Close off the right wing of an 800 mm flying wing with a tip. Measured outboard from the centre line, the wing panel ends at 374.5 mm, and the tip may reach 400 mm.

At the joint the wing has an MH45 section with a 101.5 mm chord. Its leading edge is 153 mm behind the nose and its chord line 1.5 mm above the thrust line. Two pins, 3.3 mm thick and 12 mm long, sit half in each piece. They are 165 and 197 mm behind the nose, and 2.8 and 3.3 mm above the thrust line. The elevon's end moves past the rear of the joint face, 0.8 mm away, so nothing may stand out there.

After landing on grass the aircraft lies over on one wing and on its skid, whose foot is on the centre line, 44 mm below the thrust line. The tip's thin edge shouldn't carry that. Mass this far out should be small. We need 150 a year.

A flat tip would put its thinnest edge on the ground first. This one turns up: its outer edge ends 10 to 12 mm above the thrust line. When the aircraft lies over on its skid and the wing's end at 374.5 mm, the ground passes about 1 mm above the thrust line at 400 mm, so the edge stays some 9 mm clear.

It is printed in PLA, standing on the joint face, so that face comes out flat for gluing and the shape narrows as it rises. The section thins to about a fifth of its fullness at the edge, and the leading edge sweeps back in a curve.

The inside is hollow for most of the length, with walls of 0.55 mm and a 0.5 mm rib at the joint. Blocks 4.9 mm wide hold the two pins. Two 2.4 mm holes through the rib vent the hollow into the wing. The joint face is flat behind the hinge line, so the elevon's end passes freely.

The part in FreeCAD (millimetres):

```python
"""Right wing tip."""

import math
import FreeCAD as App
import Part
from FreeCAD import Vector

GLUE = 0.1                  # a side, in glued sockets
RIB_THICK = 0.5
TIP_X = 374.5
LEAD_Y, CHORD_Z = 153, 1.5
TIP_CHORD = 101.5
TRAIL_THICK = 0.9
MH45 = [(0, 0, 0), (0.6, 1.1, -0.76), (1.5, 1.9, -1.2), (4.6, 3.5, -2.1), (9.4, 4.86, -2.83), (15.7, 5.86, -3.26),
        (27.6, 6.52, -3.32), (41.6, 6.11, -2.88), (56.6, 4.77, -2.2), (71.4, 2.8, -1.48), (84.8, 1.03, -0.84),
        (94.7, 0.13, -0.36), (100, 0, 0)]


def smooth(points):
    """A fair curve through (station, value) points that never overshoots them."""
    ts, vs = zip(*points)
    steps = [b - a for a, b in zip(ts, ts[1:])]
    rates = [(b - a) / h for a, b, h in zip(vs, vs[1:], steps)]
    inner = [3 * (g + h) / ((g + 2 * h) / p + (2 * g + h) / q) if p * q > 0 else 0
             for p, q, g, h in zip(rates, rates[1:], steps, steps[1:])]
    slopes = [rates[0], *inner, rates[-1]]

    def value(t):
        k = min(max(sum(s <= t for s in ts) - 1, 0), len(steps) - 1)
        h, u = steps[k], (t - ts[k]) / steps[k]
        return ((1 + 2 * u) * vs[k] + u * h * slopes[k]) * (1 - u) ** 2 + ((3 - 2 * u) * vs[k + 1] + (u - 1) * h * slopes[k + 1]) * u * u
    return value


section_height = smooth([(-math.sqrt(s / 100), low / 100) for s, _, low in MH45[:0:-1]] + [(math.sqrt(s / 100), up / 100) for s, up, _ in MH45])
PIN_D, PIN_LENGTH, SOCKET_R = 3.3, 12, 2.45                         # alignment pins
SPAR_Y = 229
WEBS_Y = (165, 197, SPAR_Y, 258)
WING_PINS = [(WEBS_Y[0], 2.8), (WEBS_Y[1], 3.3)]
TIP_SECTIONS = [((TIP_X, LEAD_Y, CHORD_Z), (TIP_X, LEAD_Y + TIP_CHORD, CHORD_Z), 1), ((380, 154.3, 2.3), (380.5, 253.6, 1.8), 0.93),
                ((386.5, 159, 4.6), (387, 254.2, 3.7), 0.76), ((392, 169, 7.2), (393.5, 256.3, 7.4), 0.52),
                ((396.5, 186, 10.2), (400, 259.6, 11.6), 0.22)]


def slab(xs, ys, zs):
    """A box between three pairs of faces."""
    return Part.makeBox(*[abs(b - a) for a, b in (xs, ys, zs)], Vector(min(xs), min(ys), min(zs)))


def rod(radius, start, way, length):
    return Part.makeCylinder(radius, length, Vector(start), Vector(way))


def pin_hole(mouth, way):
    radius, deep = PIN_D / 2 + GLUE, PIN_LENGTH / 2 + 0.2
    mouth, way = Vector(mouth), Vector(way)
    flare = Part.makeCone(radius + 0.3, radius, 0.4, mouth - way * 0.1, way)
    return flare.fuse(rod(radius, mouth + way * 0.3, way, deep - 0.3))


def foil(lead, trail, up, height, wall=0, first=0, last=1):
    """A wing section from lead to trail. height(u) is its outline for u from -1 to 1, at u squared of the chord.
    With a wall it is the hollow inside, between the shares first and last of the chord."""
    lead, way, up = Vector(lead), Vector(trail) - Vector(lead), Vector(up)

    def point(u):
        slope = (height(u + 0.01) - height(u - 0.01)) / (0.04 * u * way.Length) if wall else 0
        return lead + way * (u * u) + up * (height(u) - math.copysign(wall * math.hypot(1, slope), u))

    def curve(u0, u1, count):
        spline = Part.BSplineCurve()
        spline.interpolate(Points=[point(u0 + (u1 - u0) * k / count) for k in range(count + 1)],
                           Parameters=[float(k) for k in range(count + 1)])
        return spline.toShape()

    def line(u0, u1):
        return Part.LineSegment(point(u0), point(u1)).toShape()

    a, b = math.sqrt(first), math.sqrt(last)
    faces = [curve(b, a, 14), line(a, -a), curve(-a, -b, 14)] if wall else [curve(b, -b, 32)]
    return Part.Wire([*faces, line(-b, b)])


def mh45(lead, trail, fullness=1, **hollow):
    length = math.dist(lead, trail)
    return foil(lead, trail, (0, 0, 1), lambda u: fullness * length * section_height(u) + u * abs(u) * TRAIL_THICK / 2, **hollow)


def loft(sections):
    return Part.makeLoft(sections, True, False, False, 8)


def joint_pins(x, way):
    return [((x, y, z), (way, 0, 0)) for y, z in WING_PINS]


def make_left_wing_tip():
    room = loft([mh45(*row, wall=0.55, first=0.04, last=0.82) for row in TIP_SECTIONS[:4]])
    room = room.common(slab((TIP_X + RIB_THICK, TIP_X + 16), (LEAD_Y, 260), (-10, 20)))
    for y, _ in WING_PINS:      # a block round each pin
        room = room.cut(slab((TIP_X, TIP_X + PIN_LENGTH / 2 + 1), (y - SOCKET_R, y + SOCKET_R), (-10, 20)))

    part = loft([mh45(*row) for row in TIP_SECTIONS])
    part = part.cut(room)
    for pin in joint_pins(TIP_X, 1):
        part = part.cut(pin_hole(*pin))
    for y in (184, 213):        # vents
        part = part.cut(rod(1.2, (TIP_X - 1, y, 2.8), (1, 0, 0), 2.5))
    return part


left = make_left_wing_tip()

result = left.mirror(Vector(0, 0, 0), Vector(1, 0, 0))
Part.show(result)
```
